An air-shower booth's welded base needs a beam under the outer edge of each side cabinet, 600 a year, in humid air with some isopropanol. Measure x outward from the chamber wall, y from the middle and z from the underside of the 1.52 mm floor tray: the tray's end walls stand at y ±498.5 inside with 1.5 mm inside bends, its side wall at x 298.5, and the cabinet's floor lies at z 45, held by M6 screws from above at x 262, y −400, 0 and 400. Two jack cross-bars, 32 mm wide from z 5 to 17.7, end against the beam at x 288.5, y ±440, and each may lift it with 1.6 kN.

The beam must fill the height between tray and cabinet, take screws nobody can reach from below, and offer the cross-bars a flat face.

I fold it from 1.52 mm stainless 304, laser cut, as a C 43.5 mm high and 996.4 mm long. The web's inner face lies at x 288.5 for the bars. Its back is then 8.5 mm from the tray's side wall and clear of that bend. One bar's lift gives the web a mean shear of 1600 / (43.5 × 1.52) = 24 MPa.

The upper flange is 45 mm wide and carries the cabinet. Its three 8.7 mm holes, 28 mm from the web's back, take M6 clinch nuts, pressed in before welding. The 25 mm foot spreads the load on the tray and gives a weld edge. At each end a notch 2 mm long and 3.5 mm high clears the tray's end bend.

The room between the tray's end walls is 996.96 mm, and a tray folded a few tenths short wouldn't let in a beam of just that length. So the beam has 0.3 mm of play at each end.

CAD program (CadQuery, mm):

```python
"""Outer bearer.

The origin is on the web's back, at mid-length and mid-height. x runs from there toward the chamber wall:
the brief's x is 290 - x, and its z is z + 23.26.
"""

import cadquery as cq

STIFF = 1.52
CLINCH_HOLE = {3: 4.2, 4: 5.4, 5: 6.4, 6: 8.7}
BEND_ROOM = 2  # where one piece stands in the fold of another
FIT_PLAY = 0.3  # at each end, between the tray's end walls
DEPTH = 1000
CABINET = 300
BASE_H = 45
BEARER_W = 45
BEARER_FOOT = 25
BEARER_INSET = 10
BEARER_NOTCH = 3.5
DECK_BOLTS = [(x, y) for x in (32, 262) for y in (-400, 0, 400)]  # screws through the cabinet's floor, x from the chamber wall; this beam takes those at 262


def bearer(bolt_x):
    height, length = BASE_H - STIFF, DEPTH - 2 * (STIFF + FIT_PLAY)
    part = (
        cq.Workplane("XZ")
        .polyline([
            (BEARER_W, height / 2),
            (0, height / 2),
            (0, -height / 2),
            (BEARER_FOOT, -height / 2),
            (BEARER_FOOT, STIFF - height / 2),
            (STIFF, STIFF - height / 2),
            (STIFF, height / 2 - STIFF),
            (BEARER_W, height / 2 - STIFF),
        ])
        .close()
        .extrude(length / 2, both=True)
    )
    # inside, then outside of the bends
    part = part.edges("|Y").edges(">>X[1]").fillet(STIFF)
    part = part.edges("|Y").edges("<X").fillet(2 * STIFF)

    # clears the tray's bend
    notches = (
        cq.Workplane("XY", origin=(0, 0, -height / 2))
        .pushPoints([(BEARER_W / 2, s * (length - BEND_ROOM) / 2) for s in (-1, 1)])
        .box(BEARER_W, BEND_ROOM, BEARER_NOTCH, centered=(True, True, False))
    )
    holes = (
        cq.Workplane("XY")
        .pushPoints([(bolt_x, y) for y in sorted({y for _, y in DECK_BOLTS})])
        .circle(CLINCH_HOLE[6] / 2)
        .extrude(height)
    )
    return part.cut(notches).cut(holes)


result = bearer(CABINET - BEARER_INSET - DECK_BOLTS[-1][0])
```
